- Where: inside a lamp shade, at each of its two tilt pivots. Positions are measured outward along the pivot axis from the shade's centre line.
- Outer side: the steel shade wall, inner face at 57.7 mm on the axis, round, leaning 7.5 degrees inward toward the crown.
- Through the wall comes a nylon neck, 11.6 mm round with three flats (side pair 10.4 mm apart, the third 5.2 mm from centre toward the mouth), corners 1.5 mm. It ends at 55.4 mm and has an 8.4 mm bore. This part must stay on it unaided while the shade is handled before assembly.
- Inner side: a steel washer, 8.1 x 14 mm, bears at 54 mm, square to the axis, with 135 N from springs.
- An 8 mm screw collar passes through and turns relative to it.
- Needed: 40,000 a year.

This is a 15 mm disc of PA6 with one flat face and one face cut to the inside of the shade, so the washer gets a square seat on a sloping wall. On the axis it is 3.7 mm thick; it thins toward the crown and thickens toward the mouth. Spring load over the washer's ring is about 1.4 MPa.

The pocket copies the neck's three flats, 0.08 mm smaller, so it presses on and keeps the pair in the shade without glue or a clip. On the axis the neck engages for about 2.3 mm. The 1 mm floor lies 0.4 mm short of the neck's end; without that gap the neck could bottom and leave the shade wall loose between the two pieces.

The bore is 8.4 mm, clear of the turning collar. Everything lies along the axis, so a two-plate mould makes it, with 1 degree of draft on the rim.

CAD program (OpenSCAD, mm):

```openscad
// Inner saddle. It is pressed on the neck, so that both saddles stay in the shade. Drawn in the shade's coordinates, on the +x side.

$fn = 96;

MOUTH_D = 150;
SHADE_H = 176;
TAPER = 7.5; // degrees a side
SHADE_T = 0.6;
CROWN_Z = 49; // crown above the pivot axis
RIM_Z = CROWN_Z - SHADE_H;
LEG_X = 63.5; // inner face of each leg
BOSS_FLANGE = 2.5;
BOSS_L = 6; // from the leg's inner face in to the seat of the screw's collar
SADDLE_D = 15;
SADDLE_BORE = 8.4;
NECK_D = 11.6;
NECK_FLATS = 10.4; // three flats key the saddles to the shade, one way only
NECK_CORNER_R = 1.5;
NECK_PRESS = 0.08; // in the inner saddle
SADDLE_FLOOR = 1;
DRAFT = 1;
SHOULDER_L = 6;
WASHER_T = 1;
SPRING_FITTED = 0.75; // 0.63 once boss and shade are coated: 135 N; both pivots then hold 0.5 N m, and the level shade needs 0.14
OUTER_FACE_X = LEG_X - BOSS_FLANGE;
SEAT_X = LEG_X - BOSS_L;
SPRINGS_X = SEAT_X - SHOULDER_L + SPRING_FITTED;
WASHER_X = SPRINGS_X + SPRING_FITTED;
INNER_FACE_X = WASHER_X + WASHER_T;
eps = 0.01;

// The cone within the shade's outer face, drawn in by inset. The dome starts above the saddle.
module bell(inset = 0) {
    mouth = MOUTH_D / 2 - inset / cos(TAPER);
    height = SHADE_H - inset;
    translate([0, 0, RIM_Z])
        cylinder(h = height, r1 = mouth, r2 = mouth - height * tan(TAPER), $fn = 720);
}

// The outer saddle's neck; its round side, +y, points to the crown.
module neck_section(play = 0) {
    flats = NECK_FLATS + play;
    corner_r = NECK_CORNER_R + play / 2;
    offset(r = corner_r)
        offset(delta = -corner_r)
            intersection() {
                circle(d = NECK_D + play);
                translate([0, NECK_D - flats / 2])
                    square([flats, 2 * NECK_D], center = true);
            }
}

// Stands a part drawn along z on the pivot axis, from x outwards.
module on_pivot(x) {
    translate([x, 0, 0])
        rotate([90, 0, 90])
            children();
}

module pocket() {
    on_pivot(INNER_FACE_X + SADDLE_FLOOR)
        linear_extrude(height = SADDLE_D)
            neck_section(-NECK_PRESS);
}

module saddle() {
    length = OUTER_FACE_X - INNER_FACE_X;
    difference() {
        intersection() {
            on_pivot(INNER_FACE_X)
                cylinder(h = length, r1 = SADDLE_D / 2, r2 = SADDLE_D / 2 - length * tan(DRAFT));
            bell(SHADE_T);
        }
        pocket();
        on_pivot(INNER_FACE_X - eps)
            cylinder(h = length + 2 * eps, d = SADDLE_BORE);
    }
}

saddle();
```
